Please design the face of a robot's head. Sizes are in mm from the neck joint, on its axis.

A bracket plate, 6 thick, has its front 42 ahead, with 4.5 holes at 22 aside, 75 up, and 24 aside, 145 and 161 up. No fastener may show from the front. On the bracket sits a camera 178 up, its front 54 ahead, lenses within 28 of the middle; it gets a separate pane.

A glowing strip runs right round the face to 27 ahead, lit by a board behind it. It is 120 to 122 up at its ends and widens forward, to 118.4 to 123.6 up at the very front. A dark visor pane lies below it, 103 to 115 up and up to 88 wide.

Two helmet halves meet the face along a seam 22 ahead between 100 and 143 up, and 4 ahead at 79 and above 163. A fixed collar, 80 across where it enters the head and 76 at its top, stands 68 up inside as the head turns. The robot will fall on this face now and then. 300 a year.

The glowing strip is what makes this shell difficult. Its slot leaves only about 5 mm of wall beside the seam on each side, and the visor's window lies just below it. Forehead and chin would hang together by two thin strips.

So six ribs, 1.2 thick, bridge slot and visor from behind, at 14, 34 and 50 either side and from 97 to 138 up. Both openings stop just behind the wall, on the ribs.

The shell is PC-ABS, moulded 2.4 thick, pulled forward and painted. Six bosses reach back to the bracket and take ST4.2 tapping screws from behind, above and below the slot, so no screw shows.

The camera's window, 169 to 187 up, tapers by 1.5 degrees to seat its pane. Below, an 86 opening reaches 71 up and clears the collar as the head turns. A forehead panel sunk by 0.7 and a chin slot complete the front.

CAD program (CadQuery, mm):

```python
"""Face shell."""

import math
import cadquery as cq

X, Y, Z = cq.Vector(1, 0, 0), cq.Vector(0, 1, 0), cq.Vector(0, 0, 1)
COVER_WALL = 2.4
SEAM = 0.3
DRAFT = 0.8
HEAD_ROWS = [(32, 14, 70, 22, 2.6, 2), (45, -28, 75, 41, 2.3, 2), (70, -68, 79, 54, 2.3, 2.2), (100, -90, 86, 62, 2.6, 2.2), (125, -97, 88, 64, 2.8, 2.2),
             (155, -92, 81, 61, 2.8, 2.2), (180, -74, 71, 53, 3.2, 2.2), (195, -52, 57, 41, 3.2, 2.2), (202, -27, 28, 22, 2.4, 2.2), (204, -10, 2, 5, 2, 2)]
CHEEK_FACET, CHEEK_TURN = [(90, 104), (72, 96, 5), (60, 50, 5), (90, 40)], 40
BOSS_D = 7.4
PILOT_D = 3.6
PILOT_DEPTH = 39


def both(corners):
    """A front view that is the same left and right, from its left half."""
    return [*corners, *((-c[0], *c[1:]) for c in corners[::-1])]


BROW_WINDOW, VISOR = (both([(33, 169, 6), (35, 187, 6)]), 40), (both([(39, 103, 5), (44, 115, 3)]), 55)
EYE_STRIP, CHIN_SLOT = (both([(80, 120), (80, 122)]), 27), (both([(15, 40, 2), (18, 47, 2)]), 55)
FOREHEAD, FOREHEAD_DEPTH = (both([(38, 128, 3), (33, 165, 3)]), 60), 0.7  # a sunk panel between eye strip and brow window
HEAD_SEAM = [(46, 0), (44, 34), (4, 79), (22, 100, 16), (22, 143, 16), (4, 163), (4, 230)]
HEAD_BASE = ((-18, 42), 30, (90, 110))
FACE_SCREWS = ((22, 75), (24, 145), (24, 161))
FACE_RIBS, RIB_Z, RIB = ((14, 74), (34, 64), (50, 46)), (97, 138), 1.2  # y and rear edge of the ribs that bridge eye slot and visor from behind


def outline(work, corners):
    """A closed wire through corners (u, v) or (u, v, radius) on a workplane."""
    points = [cq.Vector(c[0], c[1], 0) for c in corners]
    for k, (p, corner) in enumerate(zip(points, corners)):
        go = work.lineTo if k else work.moveTo
        if len(corner) < 3 or not corner[2]:
            work = go(p.x, p.y)
            continue
        a, b = (points[k - 1] - p).normalized(), (points[(k + 1) % len(points)] - p).normalized()
        half = a.getAngle(b) / 2
        run = corner[2] / math.tan(half)
        start, end = p + a * run, p + b * run
        middle = p + (a + b).normalized() * (corner[2] * (1 / math.sin(half) - 1))
        work = go(start.x, start.y).threePointArc((middle.x, middle.y), (end.x, end.y))
    return work.close()


def count_up_to(values, limit):
    """How many of the rising values are not above a limit."""
    return sum(v <= limit for v in values)


def section(row, lean):
    """The outline of a skin at one row."""
    z, back, front, half, fore, aft = row
    middle = (front + back) / 2
    fine = []
    for t in (k * math.pi / 200 for k in range(201)):
        end, power = (front, 2 / fore) if t < math.pi / 2 else (back, 2 / aft)
        x = (end - middle) * abs(math.cos(t)) ** power
        fine.append(cq.Vector(middle + x, (half - lean * x * math.tan(math.radians(DRAFT))) * round(math.sin(t), 9) ** power, 0))
    run = [0]
    for a, b in zip(fine, fine[1:]):
        run.append(run[-1] + (b - a).Length)
    points = [fine[0]]
    for k in range(1, 16):
        s = run[-1] * k / 16
        i = count_up_to(run, s) - 1
        points.append(fine[i] + (fine[i + 1] - fine[i]) * ((s - run[i]) / (run[i + 1] - run[i])))
    points.append(fine[-1])
    return cq.Wire.assembleEdges([
        cq.Edge.makeSpline([cq.Vector(p.x, way * p.y, z) for p in points], tangents=[Y * (way * run[-1] / 16), Y * (-way * run[-1] / 16)],
                           parameters=list(range(17)), scale=False)
        for way in (1, -1)])


def even(rows, count=None):
    """Rows at even steps, on curves that pass through the given ones and never overshoot them."""
    steps = [math.hypot(b[0] - a[0], max(abs(v - u) for u, v in zip(a[1:4], b[1:4]))) for a, b in zip(rows, rows[1:])]
    rates = [[(v - u) / h for u, v in zip(a, b)] for a, b, h in zip(rows, rows[1:], steps)]
    slopes = [rates[0], *([2 * p * q / (p + q) if p * q > 0 else 0 for p, q in zip(a, b)] for a, b in zip(rates, rates[1:])), rates[-1]]
    out, count = [], count or max(round(sum(steps) / 13), 12)
    for i in range(count):
        s, k = i * sum(steps) / (count - 1), 0
        while k < len(steps) - 1 and s > steps[k]:
            s, k = s - steps[k], k + 1
        t, h = s / steps[k], steps[k]
        out.append([(1 + 2 * t) * (1 - t) ** 2 * a + t * (1 - t) ** 2 * h * p + t * t * (3 - 2 * t) * b + t * t * (t - 1) * h * q
                    for a, b, p, q in zip(rows[k], rows[k + 1], slopes[k], slopes[k + 1])])
    return out


def inset(rows, wall):
    """The rows of the room that a wall leaves inside a skin."""
    fine, coarse = even(rows, 300), even(rows)
    levels, low, high = [r[0] for r in fine], rows[0][0], rows[-1][0]

    def row_at(z):
        k = min(max(count_up_to(levels, z), 1), len(fine) - 1)
        t = (z - levels[k - 1]) / (levels[k] - levels[k - 1])
        return [a + (b - a) * t for a, b in zip(fine[k - 1], fine[k])]

    out = []
    for r in coarse:
        z = low + wall + (r[0] - low) * (high - low - 2 * wall) / (high - low)
        near = [(row_at(z + wall * math.sin(k * math.pi / 24)), wall * math.cos(k * math.pi / 24)) for k in range(-11, 12)]
        out.append([z, max(n[1] + w for n, w in near), min(n[2] - w for n, w in near), min(n[3] - w for n, w in near), *row_at(z)[4:]])
    return out


def skin(rows, wall=0.0, lean=0):
    """A smooth solid along Z, or with wall the room inside it. lean: the way along X that its flanks are drafted."""
    rows = inset(rows, wall) if wall else even(rows)
    return cq.Solid.makeLoft([section(r, lean) for r in rows])


def grown(corners, by):
    """The corners of an outline that lies so much further out."""
    points = [cq.Vector(c[0], c[1], 0) for c in corners]
    hand = math.copysign(1, sum(a.cross(b).z for a, b in zip(points, points[1:] + points[:1])))
    out = []
    for k, (p, corner) in enumerate(zip(points, corners)):
        a, b = (p - points[k - 1]).normalized(), (points[(k + 1) % len(points)] - p).normalized()
        q = p + (a + b).cross(Z) * (hand * by / (1 + a.dot(b)))
        out.append((q.x, q.y, max(corner[2] + by * math.copysign(1, hand * a.cross(b).z), 0) if len(corner) > 2 else 0))
    return out


def side_slab(corners, reach, grow=0.0):
    """An outline in the side view, drawn out as far to the left as to the right."""
    return outline(cq.Workplane("XZ", origin=(0, reach, 0)), grown(corners, grow)).extrude(2 * reach).val()


def front_slab(corners, start, end, draft):
    """An outline in the front view, drawn out from start to end; draft widens it on the way."""
    near = outline(cq.Workplane("YZ", origin=(start, 0, 0)), corners)
    far = outline(cq.Workplane("YZ", origin=(end, 0, 0)), grown(corners, (end - start) * math.tan(math.radians(draft))))
    return cq.Solid.makeLoft([near.val(), far.val()], True)


def cone(at, way, d, length, draft=DRAFT):
    return cq.Solid.makeCone(d / 2, d / 2 + length * math.tan(math.radians(draft)), length, at, way)


def ridge(z, wall):
    """Taken off a flat lower end at z, this leaves it drafted both ways from a parting at x = 0."""
    z, rise = z + wall + 0.1, 150 * math.tan(math.radians(DRAFT))
    return side_slab([(0, z), (150, z + rise), (150, z - 70), (-150, z - 70), (-150, z + rise)], 150)


def head_skin(wall=0.0):
    cheek = side_slab(CHEEK_FACET, 80, wall).rotate(cq.Vector(0, 0, 0), Z, CHEEK_TURN)
    return skin(HEAD_ROWS, wall, lean=1).cut(cheek, cheek.mirror("XZ"), ridge(HEAD_ROWS[0][0], wall))


def boss(at):
    """Taken out of the shell's room, this leaves a boss for a tapping screw, from a point out to the wall."""
    return cone(at, X, BOSS_D, 70, 0.6)


def pilot(body, at):
    """The hole in a boss, cored down to the wall as far as a core pin reaches."""
    rim = [at + way * (s * PILOT_D / 2) for way in (Y, Z) for s in (1, -1)]
    depth = min(max(v.X for v in cq.Edge.makeLine(p, p + X * 100).intersect(body).Vertices()) - at.x for p in rim)
    return cone(at - X, X, PILOT_D, min(round(depth - 0.8, 1), PILOT_DEPTH), -0.55)


def window(view, start):
    """A front view, drawn out through a wall with a taper that a pane seats in."""
    return front_slab(view, start, start + 150, 1.5)


def beyond(seam):
    """All that lies ahead of a seam in the side view."""
    return side_slab([*seam, (200, seam[-1][1]), (200, seam[0][1])], 200, -SEAM / 2)


body, room = head_skin(), head_skin(COVER_WALL)
face_screws = [cq.Vector(HEAD_BASE[0][1], s * y, z) for y, z in FACE_SCREWS for s in (1, -1)]
ribs = [front_slab([(s * y + side, z) for side, z in both([(RIB / 2, z) for z in RIB_Z])], x, 100, 0.6) for y, x in FACE_RIBS for s in (1, -1)]
neck_room = cone(Z * 71, -Z, 86, 60)
rooms = [room.cut(*(boss(p) for p in face_screws), *ribs), neck_room, *(pilot(body, p) for p in face_screws)]

rib_reach = FACE_RIBS[-1][0] + 3
behind = room.translate(cq.Vector(-SEAM, 0, 0)).intersect(
    cq.Solid.makeBox(100, 2 * rib_reach, RIB_Z[1] - RIB_Z[0], cq.Vector(0, -rib_reach, RIB_Z[0])))
bridged = [window(*view).cut(behind) for view in (EYE_STRIP, VISOR)]  # these end just behind the wall, on the ribs
forehead = window(*FOREHEAD).cut(body.translate(cq.Vector(-FOREHEAD_DEPTH, 0, 0)))
wells = [window(*BROW_WINDOW), window(*CHIN_SLOT), *bridged, forehead]

result = cq.Workplane(obj=body).intersect(cq.Workplane(obj=beyond(HEAD_SEAM)), clean=False)
for tool in [*rooms, *wells]:
    result = result.cut(cq.Workplane(obj=tool), clean=False)
```
